Please design the rear wall of our fume cabinet with a spin coater in its deck; 30 a year. Datum: middle of the wall's foot, x to the right seen from the front, z up.

The side walls stand 1,184 mm apart and run on 80 mm behind this wall. The roof's underside is at z 1,900. Floor, drip tray (right of the partition only) and deck, each 10 thick, meet its front with their tops at z 60, 710 and 910. A 10 mm partition meets it at x -68 to -58 between floor and tray, and two 8 mm liners at x ±500 to ±508 above the deck. All are polypropylene. Two guides for a 9.4 kg weight join its rear at x ±52 to ±72, from z 750 up.

Each lower bay needs a service opening of at least 320 x 430. An IEC C14 inlet goes at x 480, z 100, and an M14 gas union at x -20, z 150. Truck forks, 150 wide and 40 high, enter at x ±190. Solvent vapour is present.

The wall must join eleven polypropylene neighbours and resist solvent vapour, so it is polypropylene too and can be hot-gas welded to them. It is routed from 8 mm sheet, 1,184 x 1,900 mm.

To make the panels find their places without a fixture, the wall has tongues 3 mm high: three on each side edge and two on top. Its front face has mortises 3 mm deep for floor, tray, deck, partition and liners, which leaves 5 mm of wall behind them.

The two service openings are 360 x 480 mm with 15 mm corners, centred at x ±360, z 400. Eight 6 mm holes round each take M5 heat-set inserts, because covers that come off for service would wear threads cut in the plastic. The inlet gets a 28 x 20 mm cut-out with screws 40 mm apart, the gas union a 14.5 mm hole. Two notches at the foot, 160 wide and 44 high, let the forks in.

The model, in CadQuery:

```python
"""Back. It lies on its rear face: x is as in the brief, y is the brief's z, and z runs from the rear face (0) to the front face (8)."""

import cadquery as cq

CLEAR = {3: 3.4, 4: 4.5, 5: 5.5, 6: 6.6, 12: 13, 3.5: 4, 4.2: 4.6, 4.8: 5.5}  # clearance holes by screw size
INSERT_HOLE = {5: 6, 6: 7}  # for brass heat-set inserts
WIDTH = 1200
WALL = 8
PLATE = 10
ROUTED_R = 3  # inside corners of routed openings
INNER_X = WIDTH / 2 - WALL
FLOOR_Z, TRAY_Z, DECK_Z, ROOF_Z = 60, 710, 910, 1910  # upper faces
CEILING_Z = ROOF_Z - PLATE
OPEN_X = 500
FORK_X, FORK_W, FORK_H = 190, 160, 44  # pockets in the back for a stacker's forks
TONGUE_L, TONGUE_H, TONGUE_RAMP, OUTLINE_R = 80, 3, 5, 6  # tongues locate the panels in routed mortises for welding
MORTISE_L, MORTISE_PLAY = 104, 0.4
SHELF_TONGUES = (-340, 340)
TRAY_TONGUES = (100, 450)
PARTITION_TONGUES, LINER_TONGUES, BACK_TONGUES = (250, 520), (1210, 1700), (400, 1100, 1800)  # z
PARTITION_X = -68  # its left face
HATCH_X, HATCH_Z, HATCH_W, HATCH_H, HATCH_LAP = 360, 400, 360, 480, 28  # one hatch behind each bay
HATCH_SCREWS = [(i * (HATCH_W + HATCH_LAP) / 2, j * (HATCH_H + HATCH_LAP) / 2) for i in (-1, 0, 1) for j in (-1, 0, 1) if i or j]
INLET_AT = (480, 100)
INLET_PITCH = 40
GAS_AT = (-20, 150)
BULKHEAD_HOLE = 14.5


def pocket(w, h, z0, z1, points, r=ROUTED_R):
    """The material to cut away."""
    return (
        cq.Workplane("XY", origin=(0, 0, z0))
        .pushPoints(points)
        .rect(w, h)
        .extrude(z1 - z0)
        .edges("|Z")
        .fillet(r)
    )


def tongue(t):
    """For a panel's edge; it points along y."""
    tip, root, base = TONGUE_L / 2, TONGUE_L / 2 + TONGUE_RAMP, MORTISE_L / 2
    half = [(base, -TONGUE_H), (base, 0), (root, 0), (tip, TONGUE_H)]
    points = half + [(-x, y) for x, y in reversed(half)]
    outline = (
        cq.Sketch()
        .polygon(points + points[:1])
        .vertices(cq.selectors.BoxSelector((-root - 1, -1, -1), (root + 1, 1, 1)))
        .fillet(OUTLINE_R)
    )
    return cq.Workplane("XY").placeSketch(outline).extrude(t)


def mortises(t, z0, points, upright=False):
    """For the tongues of a panel so thick."""
    w, h = MORTISE_L, t + MORTISE_PLAY
    if upright:
        w, h = h, w
    return pocket(w, h, z0, z0 + TONGUE_H, points)


back = cq.Workplane("XY").box(2 * INNER_X, CEILING_Z, WALL, centered=(True, False, False))

# Into the cabinet's left (-1) and right side.
for s in (-1, 1):
    side_tongue = tongue(WALL).rotate((0, 0, 0), (0, 0, 1), -90 * s)
    for z in BACK_TONGUES:
        back = back.union(side_tongue.translate((s * INNER_X, z, 0)))
for x in SHELF_TONGUES:
    back = back.union(tongue(WALL).translate((x, CEILING_Z, 0)))

back = (
    back.cut(pocket(HATCH_W, HATCH_H, 0, WALL, [(-HATCH_X, HATCH_Z), (HATCH_X, HATCH_Z)], r=15))
    .pushPoints([(s * HATCH_X + u, HATCH_Z + v) for s in (-1, 1) for u, v in HATCH_SCREWS])
    .circle(INSERT_HOLE[5] / 2)
    .cutBlind(WALL)
    .cut(pocket(28, 20, 0, WALL, [INLET_AT]))  # IEC 60320 C14 inlet
    .pushPoints([(INLET_AT[0] + s * INLET_PITCH / 2, INLET_AT[1]) for s in (-1, 1)])
    .circle(CLEAR[3] / 2)
    .cutBlind(WALL)
    .pushPoints([GAS_AT])
    .circle(BULKHEAD_HOLE / 2)
    .cutBlind(WALL)
    .cut(pocket(FORK_W, 2 * FORK_H, 0, WALL, [(-FORK_X, 0), (FORK_X, 0)], r=OUTLINE_R))
)

shelves = ((SHELF_TONGUES, FLOOR_Z), (TRAY_TONGUES, TRAY_Z), (SHELF_TONGUES, DECK_Z))
back = (
    back.cut(mortises(PLATE, WALL - TONGUE_H, [(x, z - PLATE / 2) for row, z in shelves for x in row]))
    .cut(mortises(PLATE, WALL - TONGUE_H, [(PARTITION_X + PLATE / 2, z) for z in PARTITION_TONGUES], upright=True))
    .cut(mortises(WALL, WALL - TONGUE_H, [(s * (OPEN_X + WALL / 2), z) for s in (-1, 1) for z in LINER_TONGUES], upright=True))
)

result = back
```
